A floor-wiping robot stands on a caster and two sloping legs, and this is the wiping pad under one leg. Twenty are needed a year, plus spares.

The datum is the point where a strap 4.8 mm wide holds the pad: leg centreline, underside of the leg, x towards the tip, y towards the other leg.

- The leg is a flat strip 28.6 mm wide that lies along x and ends at x = 39.
- The floor is 44 mm below the datum. The leg drops towards it by 6.8 degrees along x and 1.6 degrees along y.
- The strap passes round leg and pad at x = 0 and must not touch the floor.
- A battery holder 15 mm deep ends at x = -60.
- The hinge is at x = -247. When the legs shut, the plane midway between them stands 17.6 degrees from this leg, and the pad must stay on its own side.
- It bears 1.1 N, slides sideways about 40 times a minute and holds up to 30 g of water.

It has to hold a little water and slide under a light load, so it is foam: half of a 220 × 120 × 70 mm wash sponge, sawn and then trimmed on the mill.

The top has a shallow hollow that fits the leg to within about 1 mm. Foam rises on both sides of it, so the strip can't slip sideways. Underneath, a crease with a 6 mm radius runs across at x = 0. The strap lies in it about 20 mm below the leg, which keeps it more than 20 mm off the floor. It is pushed through the foam beside the leg, so I cut no holes.

The crease leaves two lobes, one ahead and one behind, and their soles are cut to the slope of the floor. I draw both lobes well past the floor over their whole width, so that its slope trims them right across. They touch it from y = -35 to about y = 35, on some 24 cm² in all. Lobes that rise towards the inner side would touch it only from y = -35 to about y = -10, on some 3 cm², and at y = 35 they would hang about 9 mm above it at x = -28 and 11 mm at x = 33. The pad is about 68 mm deep from its top to its soles, so the 70 mm sponge is thick enough. The sides bulge at mid height, to about 53 mm behind the strap, which clears the battery holder by some 7 mm. The inner side stays about 16 mm from the midway plane. The outer face keeps its ragged saw-side cut, since nothing touches it.

CAD program (CadQuery, mm):

```python
"""Left sponge."""

import math
import cadquery as cq

INCH = 25.4
ARM_THICK = 1.5
ARM_TAIL = 19  # from the holed end to the hinge
LINK = 5 * INCH - ARM_TAIL  # from the hinge to the servo's shaft, and to the post
SPONGE_AT = 247
WASHER_THICK = 2.5
WASHERS = 3
LID_D = 85
THROW = LID_D / 2 - INCH / 2
ROD = 95
SPONGE_WIDTH = 120
SPONGE_THICK = 70
SIDE_ZS = (24, -14, -52)  # sides: the bulging wall at these heights, from the cut round the back, the inside and the front
HOLLOW_XS, HOLLOW_YS = range(-55, 66, 24), range(-45, 61, 15)  # hollow: heights of the top, which rises round the arm
LOBE_XS, LOBE_YS, CREASE_RADIUS = (-55, -28, 0, 33, 65), range(-40, 61, 25), 6  # lobes: heights of the underside, with a crease cut across it for the tie
SNIP_RADIUS = 12  # cut: the square outer face is ragged, in snips between these points
SNIPS = [(-58, 0), (-50, 0.5), (-42, 0), (-36, 0.5), (-28, 0.5), (-23, 0), (-15, 1), (-9, 0), (-5, 1), (3, 0.5),
         (8, 1), (17, 0), (21, 1.5), (29, 1), (33, 0), (42, 1), (47, 0), (55, 0), (64, 0.5)]
LEFT_SPONGE = {
    "cut": -35,
    "sides": [[(-38, -45), (-39, -11), (-40, 21), (-27, 32), (-9, 32), (21, 34), (38, 33), (44, 22), (39, -9), (31, -45)],
              [(-49, -45), (-50, -9), (-52, 26), (-38, 49), (-13, 44), (16, 47), (43, 46), (57, 23), (57, -9), (57, -45)],
              [(-22, -45), (-22, -10), (-22, 20), (-20, 30), (-11, 28), (16, 31), (29, 31), (33, 18), (38, -10), (42, -45)]],
    "hollow": [(-10, 1, 7, 7, 1, -10), (-7, 1, 6, 6, 1, -6), (-3, 0, 1, 1, 1, -1), (-2, 0, 0, 0, 0, 2),
               (-1, 1, 1, 1, 1, 4), (2, 8, 12, 14, 12, 6), (5, 15, 20, 20, 16, 8), (8, 17, 22, 22, 18, 9)],
    "lobes": [(-62, -55, -8, -49, -62)] * len(LOBE_YS),  # both lobes reach past the floor, whose slope then trims them right across
}
BALL_D, TRAIL, AXLE_Z = 46, 15, -40
DRIVE_Z = ARM_THICK + WASHERS * WASHER_THICK
CRANK_ANGLE, SWIVEL_ANGLE = 185, -107
TILT, LEAN = 6.74, -1.78  # the arms slope down from the caster to the sponges


def polar(radius, angle):
    return radius * math.cos(math.radians(angle)), radius * math.sin(math.radians(angle))


def turn(axis, angle):
    return cq.Location((0, 0, 0), axis, angle)


def opening(crank):
    """The angle between the arms at this angle of the crank."""
    pin = cq.Vector(LINK, 0) + cq.Vector(*polar(THROW, crank))
    return math.degrees(math.atan2(pin.y, pin.x) + math.acos((pin.Length**2 + LINK**2 - ROD**2) / (2 * pin.Length * LINK)))


def even_spline(plane, points):
    """A spline that passes its points at even steps, so that the sections of a loft match point for point."""
    return plane.spline(points, parameters=list(range(len(points))))


def side_section(z, points):
    return even_spline(cq.Workplane("XY", origin=(0, 0, z)), points).close().val()


def hollow_section(y, heights):
    """The room above the sponge."""
    points = list(zip(HOLLOW_XS, heights))
    return (
        even_spline(cq.Workplane("XZ", origin=(0, y, 0)), points)
        .lineTo(HOLLOW_XS[-1], SPONGE_THICK)
        .lineTo(HOLLOW_XS[0], SPONGE_THICK)
        .close()
        .val()
    )


def lobe_section(y, heights):
    """The room below the two lobes."""
    points = list(zip(LOBE_XS, heights))
    section = (
        cq.Workplane("XZ", origin=(0, y, 0))
        .moveTo(*points[0])
        .threePointArc(points[1], points[2])
        .threePointArc(points[3], points[4])
        .lineTo(LOBE_XS[-1], -SPONGE_THICK)
        .lineTo(LOBE_XS[0], -SPONGE_THICK)
        .close()
    )
    crease = section.vertices(cq.selectors.NearestToPointSelector((points[2][0], y, points[2][1])))
    return section.val().fillet2D(CREASE_RADIUS, crease.vals())


def offcut(cut):
    """What lies beyond the cut that halves the sponge."""
    points = [(x, cut + y) for x, y in SNIPS]
    beyond = cq.Workplane("XY").moveTo(*points[0])
    for end in points[1:]:
        beyond = beyond.radiusArc(end, SNIP_RADIUS)
    return (
        beyond.lineTo(points[-1][0], -SPONGE_WIDTH)
        .lineTo(points[0][0], -SPONGE_WIDTH)
        .close()
        .extrude(SPONGE_THICK, both=True)
    )


def loft(section, places, rows):
    return cq.Workplane(obj=cq.Solid.makeLoft([section(*row) for row in zip(places, rows)]))


def sponge(link, cut, sides, hollow, lobes):
    """The arm sinks 1 mm into the hollow, and the tie is pushed through the foam at each side of it: there is no bed and no hole."""
    above_floor = cq.Workplane("XY").box(4 * SPONGE_AT, 4 * SPONGE_AT, SPONGE_AT, centered=(True, True, False))
    floor = (link * cq.Location((SPONGE_AT, 0, 0))).inverse
    return (
        loft(side_section, SIDE_ZS, sides)
        .cut(offcut(cut))
        .cut(loft(hollow_section, HOLLOW_YS, hollow))
        .cut(loft(lobe_section, LOBE_YS, lobes))
        .intersect(cq.Workplane(obj=above_floor.val().moved(floor)))  # the soles lie flat on the floor
    )


OPENING = opening(CRANK_ANGLE)
SLOPE = turn((1, 0, 0), TILT) * turn((0, 1, 0), LEAN)
HINGE_HEIGHT = BALL_D / 2 - (SLOPE * turn((0, 0, 1), SWIVEL_ANGLE) * cq.Location((TRAIL, 0, AXLE_Z))).toTuple()[0][2]
DECK = cq.Location((0, 0, HINGE_HEIGHT)) * SLOPE
DRIVE = DECK * turn((0, 0, 1), -90 - OPENING / 2) * cq.Location((0, 0, DRIVE_Z))

result = sponge(DRIVE, **LEFT_SPONGE)
```
